- Sprung right landing leg of a 15 kg drone; 150 a year.
- Datum: the centre of the mounting block's lower face, which is level.
- Block: two M5 threads, 9 mm ahead of and behind the datum, both 10 mm to the right.
- Skin: the leg leaves the belly through a notch 38 mm long, fore and aft, centred on the datum.
- Foot: touches the ground 66 mm ahead, 137 mm to the right and about 138 mm below. It grips the last 6 mm of the leg.
- Energy: 3.8 J in a touchdown at 1.0 m/s, without lasting bend.
- Travel: under 30 mm, because a camera hangs 51 mm above the ground.
- Outdoors: wet grass, grit and frost.

A plain blade can be spring and leg at once, with nothing to wear. I cut it from 5 mm 7075-T6 plate and bend it.

I estimate 31 N/mm, still to be tested. Then 3.8 J means about 480 N and 16 mm. The root is 34 mm wide, which fits the notch, and bears 480 x 115 / 142 mm³ = 390 MPa. The foot's 66 mm of forward reach adds twist, which brings it to about 450 MPa, below the plate's yield of about 500. Outward the moment falls, so the blade tapers to 17 mm.

Hard plate dislikes tight bends. At the root it turns 48 degrees round an inner radius of 40 mm, which stretches the outer fibre 2.5 / 42.5 = 5.9 per cent; the knee turns 12 degrees at 100 mm. Cold bending also leaves up to half the yield, about 250 MPa, as tension in the root bend's inner face, and a landing pulls on that same face: 250 + 390 = 640 MPa is past yield, so the first hard landing would open the bend slightly for good. Each leg must therefore be pressed open once with 500 N at the foot's place before it is fitted, and have its drawn shape after that. The root stays flat for 12 mm beyond the screws, and that lever sets their pull.

The part in build123d (millimetres):

```python
"""Right leg. x runs aft, y to the right and z up; the datum, the centre of the block's lower face, is at (261, 0, -52)."""

import math
from build123d import *

CLEAR = {2: 2.4, 2.5: 2.9, 3: 3.4, 4: 4.5, 5: 5.5}
LEG_T, LEG_TOP, LEG_Y = 5, -52, 2
LEG_RUNS = [20, (48, 40), 51, (12, 100), 55, 13]  # the hard plate takes an inner radius of eight thicknesses
LEG_EDGES = [(244, 278), (244, 278), (244, 278), (231, 256), (220, 242), (189, 206), (187, 204)]
LEG_BOLTS = [(252, 10), (270, 10)]


def leg_stations():
    """For each run of the leg: places on its middle line as y, z, slope, front edge, rear edge."""
    y, z, slope, runs = LEG_Y, LEG_TOP - LEG_T / 2, 0, []
    for run, a, b in zip(LEG_RUNS, LEG_EDGES, LEG_EDGES[1:]):
        stations = []
        for share in (0, 0.25, 0.5, 0.75, 1) if isinstance(run, tuple) else (0, 1):
            if isinstance(run, tuple):
                now, r = slope + math.radians(run[0]) * share, run[1] + LEG_T / 2
                at = (y + r * (math.sin(now) - math.sin(slope)), z + r * (math.cos(now) - math.cos(slope)), now)
            else:
                at = (y + run * share * math.cos(slope), z - run * share * math.sin(slope), slope)
            stations.append((*at, *(p + (q - p) * share for p, q in zip(a, b))))
        y, z, slope = at
        runs.append(stations)
    return runs


def leg_run(stations, play=0):
    half, wires = LEG_T / 2 + play, []
    for y, z, slope, x0, x1 in stations:
        wires.append(Wire.make_polygon([(x, y + n * math.sin(slope), z + n * math.cos(slope)) for x, n in ((x0 - play, half), (x1 + play, half), (x1 + play, -half), (x0 - play, -half))]))
    return Solid.make_loft(wires, len(wires) == 2)


with BuildPart() as leg:
    for stations in leg_stations():
        add(leg_run(stations))
    with Locations(*[(x, y, LEG_TOP) for x, y in LEG_BOLTS]):
        Hole(CLEAR[5] / 2, LEG_T + 1)

result = leg.part
```
